A servo motor's rotor turns at up to 4,000 rpm and must have little inertia; this is its shaft, 8,000 a year. Positions run rearward from the motor's mounting face. The output end is 28 j6, starts at -60 mm and needs an 8 x 7 x 40 key and an M10 end hole. It carries 800 N radially at -30 mm and 24.3 N m. Bearings of 30 mm bore at 6.5 to 25.5 mm and 25 mm bore at 118.5 to 133.5 mm are each fixed both ways. Two rows of eight magnets, 25 mm long with backs of 28.1 mm radius, lie either side of a 1.5 mm keyed spacer centred at 70.5 mm, and need iron behind them. An encoder hub of 12 mm bore sits at 139.5 to 156 mm, held by an M5 end screw. The rotor is inserted from the front through a 65.5 mm opening.

Shaft and magnet core are one piece of C45. The magnets need solid iron behind them anyway, and one piece leaves no joint to slip under reversing torque. It is turned from bar, and the journals are ground between centres.

The core is 56 mm across, which leaves 0.1 mm for adhesive. A collar 59 mm across and 2 mm thick stops the front row and still passes the 65.5 mm opening. Beside the core the shaft drops to necks of 38 and 32 mm, which saves inertia and forms the bearing shoulders. Circlip grooves hold the bearings' other sides.

Bending is greatest at the front bearing's centre, 46 mm behind the load: 36.8 N m on 30 mm is 14 MPa. The circlip groove, 28.6 mm at its root, sees 13 MPa.

The 28 mm seat is 53 mm long and blends into the bearing journal without a shoulder, so a coupling has to be clamped. Both keyways are open at one end.

The model, in build123d:

```python
"""Shaft."""

import functools
import math
from build123d import *

LEAD_IN = 0.5
PITCH = {3: 0.5, 4: 0.7, 5: 0.8, 6: 1, 10: 1.5}
TAP_DRILL = {3: 2.5, 4: 3.3, 5: 4.2, 6: 5, 10: 8.5}
FRONT_BEARING, FRONT_BEARING_Z = (30, 72, 19), 6.5
REAR_BEARING, REAR_BEARING_Z = (25, 52, 15), 118.5
SHOULDER_Z, REAR_CLIP_Z = FRONT_BEARING_Z + FRONT_BEARING[2], REAR_BEARING_Z + REAR_BEARING[2]
FRONT_CLIP = (28.6, 1.6, 1.5)  # DIN 471 30
REAR_CLIP = (23.9, 1.3, 1.2)  # DIN 471 25
SHEETS = 102
SHEET_T = 0.5
STACK_Z, STACK_L = 45, SHEETS * SHEET_T
SHAFT_D, SHAFT_OUT, SHAFT_CHAMFER, SHAFT_STEP_Z, SHAFT_BLEND = 28, 60, 1, -4.5, 2.5
END_THREAD, END_CONE_D = 22, 12.5
KEY, KEYWAY_DEPTH, KEYWAY_END_Z = (8, 7, 40), 4, -12
KEYWAY_W = KEY[0] - 0.03  # P9
SEAT_FIT = 0.01  # k5 under the bearings
RELIEF_W, RELIEF_DEPTH = 2, 0.3
FRONT_NECK_D, COLLAR_D, COLLAR_T, CORE_D, REAR_NECK_D = 38, 59, 2, 56, 32
MAGNET_L = 25
SPACER_T = 1.5
SPACER_KEYWAY_W, SPACER_KEYWAY_DEPTH = 8, 1.5
CORE_L = 2 * MAGNET_L + SPACER_T
CORE_Z = STACK_Z + (STACK_L - CORE_L) / 2
STUB_D, STUB_Z, SHAFT_END_Z, STUB_THREAD, STUB_CONE_D = 12, 138, 156, 12, 7


def tan(degrees):
    return math.tan(math.radians(degrees))


def outline(corners):
    """A closed sketch through corners (x, y) or (x, y, radius)."""
    with BuildSketch() as sketch:
        Polygon(*[corner[:2] for corner in corners], align=None)
        for x, y, *radius in corners:
            if radius and radius[0]:
                fillet(sketch.vertices().sort_by_distance((x, y, 0))[0], radius[0])
    return sketch.sketch


def section(corners):
    """A half section through corners (r, z) or (r, z, radius), to be revolved about Z."""
    return Plane.XZ * outline(corners)


def ring(inside_d, outside_d, z0, z1):
    return section([(inside_d / 2, z0), (outside_d / 2, z0), (outside_d / 2, z1), (inside_d / 2, z1)])


def drill_depth(d, thread):
    """How deep the full tap drill goes under a blind thread."""
    return thread + 2 * PITCH[d]


@functools.cache
def blind_hole(d, depth):
    """What a 118 degree drill takes, from z = 0 down."""
    with BuildPart() as hole:
        revolve(section([(0, 0), (d / 2, 0), (d / 2, -depth), (0, -depth - d / 2 / tan(59))]), Axis.Z)
    return hole.part


@functools.cache
def tapped_hole(d, thread):
    with BuildPart() as hole:
        Cylinder(d / 2, thread, align=(Align.CENTER, Align.CENTER, Align.MAX))
        add(blind_hole(TAP_DRILL[d], drill_depth(d, thread)))
    return hole.part


FRONT_SEAT_R, REAR_SEAT_R = (FRONT_BEARING[0] + SEAT_FIT) / 2, (REAR_BEARING[0] + SEAT_FIT) / 2
FRONT_GROOVES = [(FRONT_CLIP[0], FRONT_BEARING_Z - FRONT_CLIP[1], FRONT_CLIP[1]), (FRONT_BEARING[0] - 2 * RELIEF_DEPTH, SHOULDER_Z - RELIEF_W, RELIEF_W)]
REAR_GROOVES = [(REAR_CLIP[0], REAR_CLIP_Z, REAR_CLIP[1]), (REAR_BEARING[0] - 2 * RELIEF_DEPTH, REAR_BEARING_Z, RELIEF_W),
                (STUB_D - 2 * RELIEF_DEPTH, STUB_Z, RELIEF_W)]


def shaft_front(stock=0.0):
    """From the output end to the collar; stock lies on the ground diameters."""
    end, seat = SHAFT_D / 2 + stock, FRONT_SEAT_R + stock
    return [(SHAFT_D / 2 - SHAFT_CHAMFER, -SHAFT_OUT), (end, SHAFT_CHAMFER + stock - SHAFT_OUT), (end, SHAFT_STEP_Z - SHAFT_BLEND), (seat, SHAFT_STEP_Z), (seat, SHOULDER_Z),
            (FRONT_NECK_D / 2, SHOULDER_Z), (FRONT_NECK_D / 2, CORE_Z - COLLAR_T, 2), (COLLAR_D / 2, CORE_Z - COLLAR_T)]


def shaft_rear(stock=0.0):
    """From the encoder's stub to the collar."""
    stub, seat, neck, core, core_end = STUB_D / 2 + stock, REAR_SEAT_R + stock, REAR_NECK_D / 2, CORE_D / 2, CORE_Z + CORE_L
    return [(STUB_D / 2 - LEAD_IN, SHAFT_END_Z), (stub, SHAFT_END_Z - LEAD_IN - stock), (stub, STUB_Z), (REAR_SEAT_R - LEAD_IN, STUB_Z), (seat, STUB_Z - LEAD_IN - stock),
            (seat, REAR_BEARING_Z), (neck, REAR_BEARING_Z), (neck, core_end, 2), (core - LEAD_IN, core_end), (core, core_end - LEAD_IN),
            (core, CORE_Z), (COLLAR_D / 2, CORE_Z)]


with BuildPart() as shaft:
    revolve(section([(0, -SHAFT_OUT), *shaft_front(), *reversed(shaft_rear()), (0, SHAFT_END_Z)]), Axis.Z)
    for root_d, z, width in FRONT_GROOVES + REAR_GROOVES:
        revolve(ring(root_d, COLLAR_D, z, z + width), Axis.Z, mode=Mode.SUBTRACT)
    # tapped centre holes
    for place, d, thread, cone_d in ((Location((0, 0, -SHAFT_OUT), (180, 0, 0)), 10, END_THREAD, END_CONE_D), (Pos(0, 0, SHAFT_END_Z), 5, STUB_THREAD, STUB_CONE_D)):
        with Locations(place):
            add(tapped_hole(d, thread), mode=Mode.SUBTRACT)
            Cone(0, cone_d / 2, cone_d / 2 / tan(30), align=(Align.CENTER, Align.CENTER, Align.MAX), mode=Mode.SUBTRACT)
    # keyways, on the underside, for the output key and the magnet spacer; each is open at one end
    with BuildSketch(Plane.XZ.offset(SHAFT_D / 2 - KEYWAY_DEPTH)):
        with Locations((0, -SHAFT_OUT)):
            SlotOverall(2 * (SHAFT_OUT + KEYWAY_END_Z), KEYWAY_W, rotation=90)
    extrude(amount=KEY[1], mode=Mode.SUBTRACT)
    with BuildSketch(Plane.XZ.offset(CORE_D / 2 - SPACER_KEYWAY_DEPTH)):
        with Locations((0, CORE_Z + CORE_L)):
            SlotOverall(CORE_L + SPACER_T + SPACER_KEYWAY_W, SPACER_KEYWAY_W, rotation=90)
    extrude(amount=SPACER_KEYWAY_DEPTH, mode=Mode.SUBTRACT)

result = shaft.part
```
